The middle valve of a cornet has the shortest tuning slide. Its two legs plug into two fixed tubes on the valve casing; this is one of those tubes.

- Measure from the valve's axis, outward along the port.
- The casing is 19.5 mm outside and 16.9 mm in bore, honed after the tube is joined. The port is a 12.75 mm hole.
- The leg is ground to 12.75 mm (+0/-0.011), with an 11.7 mm bore. Its shoulder comes to rest at 26 mm.
- Guide as much of the leg as possible, and leave 0.5 mm free beyond its end.
- Grease must seal the leg and hold it where it is set: 0.03 to 0.052 mm of play.
- The twin tube's centre is 19 mm away.
- Two per instrument, 2,000 a year.

With only 26 mm from the valve's axis to the leg's shoulder, a separate port pipe with a tube lapped over it would waste guiding length. I make both in one piece, turned from cartridge brass tube.

The inner end is 12.7 mm outside, to enter the port, with an 11.7 mm bore. Just clear of the casing, at 9.8 mm, the outside widens to 13.5 mm. The sliding bore begins at 10.5 mm, so a leg that stops 0.5 mm short of its floor is guided over 15 mm. A separate tube with a 3 mm lap would start that bore beyond 12.8 mm.

The bore is 12.78 mm (+0.011/0), honed after brazing because heat moves the thin 0.36 mm wall. The port end is hollowed to 17.25 mm, which keeps it out of the valve's bore. The twins clear each other by 5.5 mm.

The model, in CadQuery:

```python
"""Second outer tube."""

import cadquery as cq

TUBE_D, WALL = 12.7, 0.5
BORE = TUBE_D - 2 * WALL
OUTER_D = 13.5
SLIDE_BORE = 12.78
PLAY = 0.05
CASING_D = 19.5
COPE_D = 17.25
ELBOW_TIP = 5.5
SECOND_STOP = 26
SECOND_FLOOR = 10.5
FOOT_L = 20

step = CASING_D / 2 + PLAY

second_outer_blank = (
    cq.Workplane("XZ")
    .polyline([
        (BORE / 2, ELBOW_TIP),
        (TUBE_D / 2, ELBOW_TIP),
        (TUBE_D / 2, step),
        (OUTER_D / 2, step + (OUTER_D - TUBE_D) / 2),
        (OUTER_D / 2, SECOND_STOP),
        (SLIDE_BORE / 2, SECOND_STOP),
        (SLIDE_BORE / 2, SECOND_FLOOR),
        (BORE / 2, SECOND_FLOOR),
    ])
    .close()
    .revolve(360, (0, 0, 0), (0, 1, 0))
)

# Hollows the port end, clear of the valve's bore; X runs along the valve's axis
seat = cq.Workplane("YZ").circle(COPE_D / 2).extrude(FOOT_L, both=True)

result = second_outer_blank.cut(seat)
```
